Twelve round leads enter a robot's base through a cast tunnel, 132 mm wide and 50 mm high with 12 mm corner radii, which has to be closed against dust, splashes and oil to IP54. Four identical pieces, stacked, fill 10 to 15 mm of its length, so 1,600 are needed a year. The leads don't move here, but should be held against a light pull, and each must be replaceable alone, drawn through by an end no thicker than itself. From the tunnel's centre, in mm across and up, their places are:
- 14 mm leads: (−11.3, 7.5), (−9.4, −10)
- 12 mm lead: (3.8, 14.4)
- 9 mm leads: (13.1, 3.8), (13.1, −10), (3.8, −3.8)
- 5 mm leads: (−18.8, −1.9), (−1.3, −18.8), (14.4, 12.5), (18.8, −3.1), (0.6, 4.4), (6.3, −16.3)

A soft plug that is larger than its opening seals without screws and forgives a cast wall. Each piece is a 3 mm ply of NBR, which stands up to oil; four glued together make a plug 12 mm thick.

The outline is 1.4 mm larger than the tunnel on every side, 134.8 by 52.8 mm, so the rubber is squeezed all round when it is pressed in. Each hole is cut to 90% of its lead's diameter, for example 12.6 mm for a 14 mm lead. That both seals and grips. The holes are closed rings without slits, since every lead can be drawn through endwise. At least 2.4 mm of rubber remains between neighbouring holes.

A steel-rule die cuts outline and holes in one stroke. It cuts 3 mm sheet cleanly, while a single 12 mm block would bulge under the blade and come out with hollow edges. A mould would cost more for so plain a shape.

The part in build123d (millimetres):

```python
"""Cable block. x runs across and y up; the origin lies 34 mm below the tunnel's centre."""

import math
from collections import namedtuple
from functools import cache
from build123d import *

CENTRE = (0, 0)


def ring(diameter, count, at=CENTRE, start=None):
    """Points on a bolt circle; they straddle the first axis unless a start angle is given."""
    first = 180 / count if start is None else start
    return [polar(diameter / 2, first + 360 * k / count, at) for k in range(count)]


def polar(radius, angle, at=CENTRE):
    return at[0] + radius * math.cos(math.radians(angle)), at[1] + radius * math.sin(math.radians(angle))


def box(u0, u1, v0, v1, radius=0):
    """Corners (u, v, radius) of a rectangle."""
    return [(u0, v0, radius), (u1, v0, radius), (u1, v1, radius), (u0, v1, radius)]


CABLE_TUNNEL = box(-66, 66, 9, 59, 12)
BLOCK_T = 3
BLOCK_OVERSIZE = 1.4
BLOCK_GRIP = 0.9
WINDOW_LEADS = {"power": (-112, -28), "encoder": (-106, -49)}
WAYS = {"+X": (1, 0, 0), "-X": (-1, 0, 0), "+Y": (0, 1, 0), "-Y": (0, -1, 0), "+Z": (0, 0, 1), "-Z": (0, 0, -1)}
FEATURES = []  # the machined features of what has been built, for the machines' programs


def point(way, level, at):
    return Vector({"X": (level, at[0], at[1]), "Y": (at[0], level, at[1]), "Z": (at[0], at[1], level)}[way[1]])


def facing(way, level=0, at=CENTRE):
    return Plane(point(way, level, at), x_dir=(0, 1, 0) if way[1] == "X" else (1, 0, 0), z_dir=WAYS[way])


def note(kind, **sizes):
    FEATURES.append({"kind": kind, **sizes})


def outline(corners, inset=0):
    """A sketch through corners (u, v, radius), moved inward by inset."""
    points = [Vector(c[0], c[1]) for c in corners]
    radii = [c[2] if len(c) > 2 else 0 for c in corners]
    if inset:
        before, after = points[-1:] + points[:-1], points[1:] + points[:1]
        hand = math.copysign(1, sum(p.cross(q).Z for p, q in zip(points, after)))
        sides = [[Vector(0, 0, hand).cross(side).normalized() for side in (p - o, q - p)] for o, p, q in zip(before, points, after)]
        radii = [r and max(r - math.copysign(inset, hand * a.cross(b).Z), 1) for r, (a, b) in zip(radii, sides)]
        points = [p + (a + b) * (inset / (1 + a.dot(b))) for p, (a, b) in zip(points, sides)]
    with BuildSketch() as sketch:
        Polygon(*points, align=None)
        for corner, radius in zip(points, radii):
            if radius:
                fillet(sketch.vertices().sort_by_distance(corner)[0], radius)
    return sketch.sketch


def prism(way, level, shape, height, draft=0, edge=0):
    """A sketch or a list of corners, extruded from level toward way, with draft and a rounded far edge."""
    sketch = shape if isinstance(shape, Sketch) else outline(shape)
    with BuildPart() as block:
        with BuildSketch():
            add(sketch.mirror(Plane.XZ) if way in ("-X", "+Y", "-Z") else sketch)
        extrude(amount=height, taper=draft)
        if edge:
            fillet(block.faces().sort_by(Axis.Z)[-1].edges(), edge)
    return block.part.moved(facing(way, level).location)


def moved(points, at):
    return [(u + at[0], v + at[1]) for u, v in points]


def blank(shape, thickness, *holes):
    """A flat sheet; holes are (points, diameter)."""
    add(prism("+Z", 0, shape, thickness))
    for points, d in holes:
        with Locations(*points):
            Hole(d / 2)


def rubber_sheet(corners, thickness, holes, window=None):
    """holes are (points, diameter)."""
    note("die cut", corners=corners, thickness=thickness, holes=holes, window=window)
    with BuildPart() as sheet:
        blank(corners, thickness, *holes)
        if window:
            add(prism("+Z", 0, window, thickness), mode=Mode.SUBTRACT)
    return sheet.part


def riser_holes(at):
    """A hole that grips each of the twelve leads; at is the tunnel's centre."""
    return [(moved([spread(lead.place)], at), BLOCK_GRIP * lead.d) for lead in LEADS.values()]


@cache
def make_cable_block():
    (left, low, radius), _, (right, high, _), _ = CABLE_TUNNEL
    over = BLOCK_OVERSIZE
    return rubber_sheet(box(left - over, right + over, low - over, high + over, radius + over), BLOCK_T, riser_holes(TUNNEL_AT))


TUNNEL_AT = (0, 34)
SPREAD = 1.25
LEAD_FALL = (418, 335)
J1_FALLS = {kind: [(*at, z) for z in LEAD_FALL] for kind, at in WINDOW_LEADS.items()}
BRAKE_CABLE, ENCODER_CABLE = 4.5, 5  # 2 pairs of 0.5 mm2; 3 pairs of 0.2 mm2 in a screen
ENCODER_WIRES = [(ENCODER_CABLE, "green rubber", CENTRE)]


def power_wires(core, places):
    """Diameter, finish and place in the lead of the brake cable, the earth and the three phases."""
    return list(zip([BRAKE_CABLE, *[core] * 4], ["grey rubber", "yellow rubber", *["orange rubber"] * 3], places))


LARGE_WIRES, MIDDLE_WIRES = power_wires(5, ring(8.6, 5)), power_wires(4, ring(7.4, 5))  # 6 and 4 mm2
SMALL_WIRES = power_wires(2.5, [(-2, 0), *(polar(3.5, angle, (-2, 0)) for angle in (-63, -21, 21, 63))])  # 1.5 mm2
Lead = namedtuple("Lead", "d wires place lane corners")
TRUNK_ROLL = 130


def lane(radius, angle):
    """A lead's place in a later bundle, which this part doesn't use."""
    return polar(radius, angle + TRUNK_ROLL)


def spread(place):
    return SPREAD * place[0], SPREAD * place[1]


LEADS = {
    ("J1", "power"): Lead(14, LARGE_WIRES, (-9, 6), None, [(-142, -44, 601), (-147, -10, 489), *J1_FALLS["power"], (-136, 30, LEAD_FALL[1])]),
    ("J1", "encoder"): Lead(5, ENCODER_WIRES, (-15, -1.5), None, [(-140, -57, 595), (-159, -57, 473), *J1_FALLS["encoder"], (-140, 0, LEAD_FALL[1]), (-96, 46, 390), (-96, 46, 506)]),
    ("J2", "power"): Lead(14, LARGE_WIRES, (-7.5, -8), None, [(-128, -77, 587), (-117, -34, 564)]),
    ("J2", "encoder"): Lead(5, ENCODER_WIRES, (-1, -15), None, [(-149, -94, 583), (-220, -78, 564)]),
    ("J3", "power"): Lead(12, MIDDLE_WIRES, (3, 11.5), lane(7, 0), [(48, -13, 324), (48, -8, 227), (-34, -9, 224), (-83, -29, 115), (-83, -52, 78), (-122, -75, 23), (-197, -56, -46), (-169, -8, -90)]),
    ("J3", "encoder"): Lead(5, ENCODER_WIRES, (11.5, 10), lane(10.5, -54), [(43, -23, 338), (48, 13, 272), (14, 3, 230), (-31, 10, 217), (-40, 4, 199), (-81, -66, 59), (-126, -70, -3), (-164, -34, -67)]),
    ("J4", "power"): Lead(9, SMALL_WIRES, (10.5, 3), lane(8.5, -96), [(34, -20, 334), (54, 76, 326), (-28, 65, 332)]),
    ("J4", "encoder"): Lead(5, ENCODER_WIRES, (15, -2.5), lane(10.5, -138), [(28, -35, 328), (-46, -34, 325), (-49, 11, 305), (-33, 52, 322)]),
    ("J5", "power"): Lead(9, SMALL_WIRES, (10.5, -8), lane(5.5, 180), [(34, -42, 322), (3, 19, 334), (-84, 126, 282)]),
    ("J5", "encoder"): Lead(5, ENCODER_WIRES, (0.5, 3.5), lane(10.5, 54), [(53, -42, 311), (41, -31, 240), (-29, 19, 240), (-51, 62, 262)]),
    ("J6", "power"): Lead(9, SMALL_WIRES, (3, -3), lane(8.5, 96), [(44, -24, 311), (55, -27, 218), (-1, 61, 232), (-54, 95, 222)]),
    ("J6", "encoder"): Lead(5, ENCODER_WIRES, (5, -13), lane(10.5, 138), [(35, -52, 312), (28, 103, 313), (-51, 114, 211)]),
}

result = make_cable_block()
```
